This part houses two wheel gearmotors, back to back, and is the rear axle of a 20 kg crawler working in grease and wet.

- Datum: its middle; x along the axle.
- Motors: gearboxes 37 across from x = ±45 to ±71.5; inboard of them, motor cans 34.5 across.
- End caps: start at ±71.5; their flanges, 42.4 across, seat at ±88.5. Each has an O-ring, 37.8 across when free, at ±74.75 in a groove 35.8 across, and a neck 38.0 across outside it.
- Cap screws: two countersunk M3 at ±82.5, 30° either side of straight down.
- In front: a steel chassis plate, which meets this part at mid-height, with a lead slot of 30 x 6.5 at x = 0.
- On top at x = 0: a lead bush 23.9 across. The deck's underside is 23 above the axis.
- Behind, at x = ±55: two steel towing lugs, 300 N each.
- 30 a year.

Motors, seal and structure can share one piece of pipe. I use S235 pipe of 42.4 x 3.6, which matches the cap flanges, passes under the deck by 1.8 and welds to plate and lugs. Its 35.2 bore leaves the motor cans only 0.35 a side, which a wall 10% over size or an inner weld bead would take up, so it is not used as it comes but bored through to 35.2.

Each end is bored to 37.4 for 44.5, which takes the gearbox and seals the cap. All boring is finished after plate and lugs are welded on, because their seams pull the 2.5 wall out of round and the O-ring has only 0.2 of squeeze. There the 1 mm O-ring cord is squeezed to 0.8. Going in, the ring would be cut by the screw holes, so the first 10 are opened to 38.2 and the free ring passes them. A 15° cone behind them then squeezes it into the seat. The wall at the mouth is 2.1, enough for the M3 countersinks, which are 1.7 deep.

The lead slot is milled 0.8 larger than the plate's each way, so that welding error does not leave an edge across the leads. A 24 hole on top takes the bush with sealant.

The model, in build123d:

```python
"""Rear axle tube. Its middle is the origin; z lies along the axle (the brief's x), y is up and x points to the rear."""

import math
from build123d import *

PITCH = {3: 0.5, 4: 0.7, 5: 0.8, 6: 1, 8: 1.25}
CLEAR = {3: 3.4, 4: 4.5, 5: 5.5, 6: 6.6, 8: 8.5}
SINK = {d: 2.24 * d for d in PITCH}  # ISO 10642 heads
EDGE = 0.5  # usual chamfer
WELD_PLAY = 0.8
TUBE_D, TUBE_BORE, TUBE_L = 42.4, 35.2, 177
TUBE_SEAT, TUBE_SEAT_L = 37.4, 44.5  # takes the 37 mm gearbox
TUBE_MOUTH, TUBE_MOUTH_L, TUBE_LEAD = 38.2, 10, 1.5  # the cap's O-ring, 37.8 across, passes the screw holes free, and is squeezed by a 15 degree cone behind them
LEAD_SLOT_W = 30
LEAD_SLOT_H = 6.5
MOTOR_X = 71.5  # gearbox face
CAP_SCREW_AT, CAP_SCREW_TURNS = 11, (240, 300)
RISER_D = 24
DOWN = (Align.CENTER, Align.CENTER, Align.MAX)


def polar(r, turn):
    return r * math.cos(math.radians(turn)), r * math.sin(math.radians(turn))


def facing(origin, z, x=None):
    """A place whose z points along z."""
    return Plane(origin=origin, z_dir=z, x_dir=x).location


def radial(r, turn, z):
    """A place on a round face about Z that looks outward."""
    return facing((*polar(r, turn), z), (*polar(1, turn), 0), (0, 0, 1))


def turned(*corners):
    """Half section about Z through corners (diameter, z), or (diameter, z, chamfer)."""
    with BuildSketch(Plane.XZ) as section:
        Polygon(*[(d / 2, z) for d, z, *_ in corners], align=None)
        for d, z, *size in corners:
            if size:
                chamfer(section.vertices().sort_by_distance((d / 2, z, 0))[0], size[0])
    return section.sketch


def hole(d, depth):
    Cylinder(d / 2, depth, align=DOWN, mode=Mode.SUBTRACT)


def sunk(d, depth):
    """Countersunk clearance hole."""
    hole(CLEAR[d], depth)
    Cone(CLEAR[d] / 2, SINK[d] / 2, (SINK[d] - CLEAR[d]) / 2, align=DOWN, mode=Mode.SUBTRACT)


def axle_tube():
    end, cone, seat = TUBE_L / 2, TUBE_L / 2 - TUBE_MOUTH_L, TUBE_L / 2 - TUBE_SEAT_L
    half = [(TUBE_D, end, 0.3), (TUBE_MOUTH, end, EDGE), (TUBE_MOUTH, cone), (TUBE_SEAT, cone - TUBE_LEAD), (TUBE_SEAT, seat), (TUBE_BORE, seat)]
    with BuildPart() as tube:
        revolve(turned(*half, *[(d, -z, *edge) for d, z, *edge in half[::-1]]), Axis.Z)
        with Locations(*[radial(TUBE_D / 2, turn, side * (MOTOR_X + CAP_SCREW_AT)) for turn in CAP_SCREW_TURNS for side in (-1, 1)]):
            sunk(3, 5)
    return tube.part


with BuildPart() as tube:
    add(axle_tube())
    with BuildSketch(Plane(radial(TUBE_D / 2, 180, 0))):
        SlotOverall(LEAD_SLOT_W + WELD_PLAY, LEAD_SLOT_H + WELD_PLAY)
    extrude(amount=-TUBE_D / 2, mode=Mode.SUBTRACT)
    with Locations(radial(TUBE_D / 2, 90, 0)):
        hole(RISER_D, TUBE_D / 2)

result = tube.part
```
